Two uprights hold a robot's advertising display in front of a sheet-steel wall, one behind each column of its mounting threads. Design the upright.

Origin on the wall's front face, level with the display's middle; z up, y forward.

- Display: back at y = 16.8, weight 4.2 kg on the two uprights. Each uses two M4 threads, 10 deep, at z = ±50.
- Wall: 1.2 mm steel, may be drilled. A tray meets its far side at z = 10.
- The display is hung from the front with the uprights already on it. The last screws are driven from behind the wall, where a hand and key need room above and below the tray. No loose nuts, since nobody can reach between wall and display.
- Display's rear box: 240 wide, 330 high.

Indoors, hidden from view. Number a year: 400.

The gap of 16.8 mm sets the height: a top hat of 1.5 mm DC01 fills it exactly, with its crown on the display and its feet on the wall. It is laser-cut and bent, and 30 mm wide.

The crown is 200 mm long, with two 4.5 mm holes at z = ±50 for the display's screws. Their heads sit inside the hat, clear of the wall.

The feet have holes for M4 clinch nuts at z = ±114. The nuts are captive, so screws can be driven blind from behind the wall. That place is more than 100 mm from the tray on either side, enough for a hand and key. The load is small: each upright carries 21 N. With the display's weight some 40 mm in front of the wall, the upper screw is pulled with about 4 N.

The part in build123d (millimetres):

```python
"""Display bracket, drawn lying on its feet: x here is the brief's z (up), and z here is the brief's y (forward).

WALL_Y (the wall's back) and DISPLAY_Y (the display's front) are counted backward from the robot's middle; they only give the height.
"""

from build123d import *

SKIN = 1.2
SHEET = 1.5
CLEAR = {3: 3.4, 4: 4.5, 5: 5.5, 6: 6.6}
CLINCH = {3: (4.2, 6.3, 1.5), 4: (5.4, 7.9, 2), 5: (6.4, 8.7, 2), 6: (8.7, 11, 4)}  # shank, body, height
WALL_Y = -162
DISPLAY_Y = -220
DISPLAY_DEPTH = 40
VESA = 100  # VESA MIS-D 100, M4
HANGER_W, HANGER_SPAN, HANGER_FOOT, HANGER_SCREWS = 30, 200, 26, 228
HANGER_H = WALL_Y - SKIN - DISPLAY_Y - DISPLAY_DEPTH


def bent_section(points, thickness, radius=None):
    """Section of a strip that follows points along its middle, with bends of one inside radius."""
    with BuildSketch() as sketch:
        with BuildLine():
            FilletPolyline(*points, radius=(radius or thickness) + thickness / 2)
        trace(line_width=thickness)
    return sketch.sketch


def hat_section(span, height, foot, thickness=SHEET):
    """A top hat on the x axis; span and height are outside sizes."""
    leg, tip, low, high = (span - thickness) / 2, span / 2 + foot, thickness / 2, height - thickness / 2
    return bent_section([(-tip, low), (-leg, low), (-leg, high), (leg, high), (leg, low), (tip, low)], thickness)


with BuildPart() as part:
    with BuildSketch(Plane.XZ):
        add(hat_section(HANGER_SPAN, HANGER_H, HANGER_FOOT))
    extrude(amount=HANGER_W / 2, both=True)
    with GridLocations(VESA, 0, 2, 1):
        Hole(CLEAR[4] / 2)
    with GridLocations(HANGER_SCREWS, 0, 2, 1):
        Hole(CLINCH[4][0] / 2)

result = part.part
```
